- Purpose: carries two polyurethane buffers on the back of a robot's upper arm. They meet two posts on the base if the shoulder overruns, one for each direction.
- Datum: the shoulder axis, x along the arm, depth from the floor of the arm's pocket.
- Pocket in cast aluminium: x 70 to 122 mm, 42 mm to each side, 6 mm deep, corner radius 4 mm. Two M6 screws, grade 12.9, come through its floor at x 78, 12 mm either side.
- Posts: 32 mm in diameter, centres 106 mm from the axis, standing 8 to 45 mm below the floor. The base's face lies at 45 mm.
- A buffer must touch when its post is 49° off the arm's centre line, and is fully squeezed at 35°.
- Buffers: 32 mm in diameter, 45 mm long, M8 × 10 stud.
- Load: 21 kN along one buffer.
- 150 a year.

Two M6 screws cannot carry 21 kN sideways, so the pocket has to. The foot fills it with 0.1 mm of play on each side. The larger part of the thrust, 18 kN, bears on 44 × 6 mm of side wall, at about 68 MPa. The screws are left with the tipping, and thread straight into the 6.5 mm foot. They sit at its inner end, which the thrust along the arm tries to lift.

Below the foot stands a wedge that widens away from the shoulder, from 39 to 76 mm. Its flanks lean 31° from the arm's length. With the buffers seated there, at x 101.5 and 28.5 mm to each side, the post stays within about 4 mm of a buffer's axis from first touch to full squeeze.

The wedge ends 39 mm below the pocket's floor, 6 mm clear of the base, and backs the whole 32 mm buffer plate. It is milled from C45 from both sides, tapped square to each flank, and blackened.

The part in build123d (millimetres):

```python
"""Stop block. Its buffers meet the posts on the base. The floor of the arm's pocket lies at z = 101, and depth runs from there toward -z."""

import math
from typing import NamedTuple
from build123d import *

PITCH = {3: 0.5, 4: 0.7, 5: 0.8, 6: 1, 8: 1.25, 10: 1.5}


def polar(r, angle, at=(0, 0)):
    return at[0] + r * math.cos(math.radians(angle)), at[1] + r * math.sin(math.radians(angle))


class Stop(NamedTuple):
    """A block in a pocket of the upper arm's back, with a buffer on each flank; x counts from the joint's axis."""
    screws: float  # x
    heads: float  # how deep the screws' heads are sunk
    foot: tuple  # x from, x to, half width
    seat: float  # z of the pocket's floor
    buffer: tuple  # x, y and z of the middle of a buffer's seat
    lean: float  # of the flanks from the arm's length, in degrees
    d: float
    length: float
    stud: tuple  # thread, length


STOP_HALF = 12
STOP_FOOT = 6.5
STOP_PLAY = 0.2
STOP_CORNER = 4
SHOULDER_STOP = Stop(78, 6, (70, 122, 42), 101, (101.5, 28.5, 78), 31, 32, 45, (8, 10))
WAYS = {"+X": (1, 0, 0), "-X": (-1, 0, 0), "+Y": (0, 1, 0), "-Y": (0, -1, 0), "+Z": (0, 0, 1), "-Z": (0, 0, -1)}
POINT = 140  # drill point


class Holes(NamedTuple):
    """A set of like round features, cut from the side `up`; depths count from the spots."""
    name: str
    kind: str  # drill, tap, ream, counterbore, countersink, pocket, seat or lead-in
    up: str | tuple
    spots: list
    d: float
    depth: float
    through: bool = False
    above: float = 0  # metal above the spots that goes too
    lead: float = 0
    fine: float = 0  # pitch, if not coarse

    @property
    def pitch(self):
        return self.fine or PITCH[self.d]

    @property
    def drill(self):
        if self.kind == "ream":
            return round(self.d - (0.5 if self.d > 13 else 0.2), 1)
        return round(self.d - self.pitch + 0.01, 1) if self.kind == "tap" else self.d

    @property
    def drilled(self):
        """Depth of the drill's full diameter."""
        if self.through or self.kind not in ("tap", "ream"):
            return self.depth
        return self.depth + (3 * self.pitch if self.kind == "tap" else 1)


def revolved(outline):
    """A solid of revolution about z, from (diameter, z) corners."""
    with BuildPart(mode=Mode.PRIVATE) as solid:
        with BuildSketch(Plane.XZ):
            Polygon(*[(d / 2, z) for d, z in outline], align=None)
        revolve(axis=Axis.Z)
    return solid.part


def hole_shape(h):
    top = h.above + 0.01
    if h.kind == "countersink":
        return revolved([(0, top), (h.d, top), (h.d, 0), (0, -h.d / 2)])
    mouth = [(h.d + 2 * h.lead, top), (h.d + 2 * h.lead, 0), (h.d, -h.lead)] if h.lead else [(h.d, top)]
    if h.through or h.kind in ("counterbore", "pocket", "seat"):
        return revolved([(0, top), *mouth, (h.d, -h.depth), (0, -h.depth)])
    core = [(h.drill, -h.depth), (h.drill, -h.drilled)] if h.drilled > h.depth else []
    return revolved([(0, top), *mouth, (h.d, -h.depth), *core, (0, -h.drilled - h.drill / 2 / math.tan(math.radians(POINT / 2)))])


def machine(sets):
    """Cuts sets of holes from the part that is being built."""
    for h in sets:
        with Locations(*[Plane(spot, z_dir=WAYS.get(h.up, h.up)).location for spot in h.spots]):
            add(hole_shape(h), mode=Mode.SUBTRACT)


def rounded(length, width, corner):
    with BuildSketch(mode=Mode.PRIVATE) as face:
        RectangleRounded(length, width, corner)
    return face.sketch


def buffer_seat(stop, s):
    """The middle of the buffer's seat on that side, and the way that it points."""
    x, y, z = stop.buffer
    return (x, s * y, z), (*polar(1, s * (90 + stop.lean)), 0)


def stop_holes(stop):
    studs = [Holes("buffer", "tap", way, [spot], stop.stud[0], stop.stud[1] + 1.5 * PITCH[stop.stud[0]]) for spot, way in (buffer_seat(stop, s) for s in (-1, 1))]
    return [Holes("arm screws", "tap", "-Z", [(stop.screws, s * STOP_HALF, stop.seat - STOP_FOOT) for s in (-1, 1)], 6, STOP_FOOT, True), *studs]


def stop_outlines(stop):
    """The foot, the finger, and the z of the finger's end."""
    (start, end, half), (x, y, z), slope = stop.foot, stop.buffer, math.tan(math.radians(stop.lean))
    half -= STOP_PLAY / 2
    tip = end - STOP_CORNER - 1
    side = [polar(-stop.d / 2 - 1, stop.lean, (x, y)), (tip, y + (tip - x) * slope)]
    with BuildSketch(mode=Mode.PRIVATE) as finger:
        Polygon(*[(x, -y) for x, y in side], *side[::-1], align=None)
    return Pos((start + end) / 2, 0) * rounded(end - start - STOP_PLAY, 2 * half, STOP_CORNER), finger.sketch, z - stop.d / 2


stop = SHOULDER_STOP

foot, finger, bottom = stop_outlines(stop)
with BuildPart() as part:
    extrude(Pos(0, 0, stop.seat) * foot, STOP_FOOT, dir=(0, 0, -1))
    extrude(Pos(0, 0, stop.seat) * finger, stop.seat - bottom, dir=(0, 0, -1))
    machine(stop_holes(stop))

result = part.part
```
